Air must pass from one rubber bellows to the next through a steel bracket on a finger, and the joint must neither leak nor pull apart. The bracket has two eyes on one axis, each 1 mm thick with a 9.6 mm hole, their outer faces 15 mm apart; the part is pushed in through them from one end. A soft neck then enters each eye from outside: 7.6 mm bore, about 0.5 mm wall, 5.5 mm long, opening into a wider fold at the eye's outer face. The line works from −75 to +90 kPa, and vacuum pulls the two bellows apart with up to 9.7 N. Yearly we need 80,000.

Friction alone shouldn't hold rubber that relaxes, so each end gets a seat for sealing and a barb for holding. The seat is 8.2 mm across and stretches the neck by 8%. The barb, 9 mm, stands 1 mm outside the eye, in the bellows' first fold. With the neck's wall over it, it measures about 10 mm and can't be drawn through the 9.6 mm eye.

Between the necks is a 9.2 mm band, 3.7 mm wide; it is the largest diameter and still slides through the eyes. Each end reaches 3 mm past its eye and tapers to 7.2 mm, to find the neck's bore. Overall length is 21 mm.

It is injection moulded in ABS, parted along the axis so that the barbs release. Two core pins meet in the middle, so the bore narrows from 5.4 to 5.1 mm there. The 9.7 N pull over 30 mm² of seat is only 0.3 MPa.

The part in FreeCAD (millimetres):

```python
"""Short link."""

import FreeCAD as App
import Part
from FreeCAD import Vector

NECK_L = 5.5
SHORT_ANCHOR = 15
LINK_D, LINK_BORE, LINK_PLAY = 9.2, 5.4, 0.1
SEAT_D, CATCH_D, CATCH_AT, CATCH_LAND, NOSE_D, NOSE_L = 8.2, 9, 1, 0.3, 7.2, 3


def turned(outline):
    """A round piece from its (radius, z) outline."""
    points = [Vector(r, 0, z) for r, z in outline]
    profile = Part.Face(Part.makePolygon(points + points[:1]))
    return profile.revolve(Vector(0, 0, 0), Vector(0, 0, 1), 360)


def nipple(eye, neck=NECK_L):
    """Outline of a nipple for a bellows, from its nose to its band. It points toward -z, out of an eye whose face is at that z."""
    draft = 0.05
    outline = [(LINK_BORE / 2, -NOSE_L), (NOSE_D / 2, draft - NOSE_L), (CATCH_D / 2, -CATCH_AT - CATCH_LAND), (CATCH_D / 2, -CATCH_AT - draft),
               (SEAT_D / 2, -CATCH_AT), (SEAT_D / 2, neck + LINK_PLAY), (LINK_D / 2, neck + LINK_PLAY + draft)]
    return [(r, eye + z) for r, z in outline]


anchor_length = SHORT_ANCHOR

half = nipple(-anchor_length / 2)

result = turned([*half, *[(r, -z) for r, z in half[::-1]], (LINK_BORE / 2 - 0.15, 0)])
Part.show(result)
```
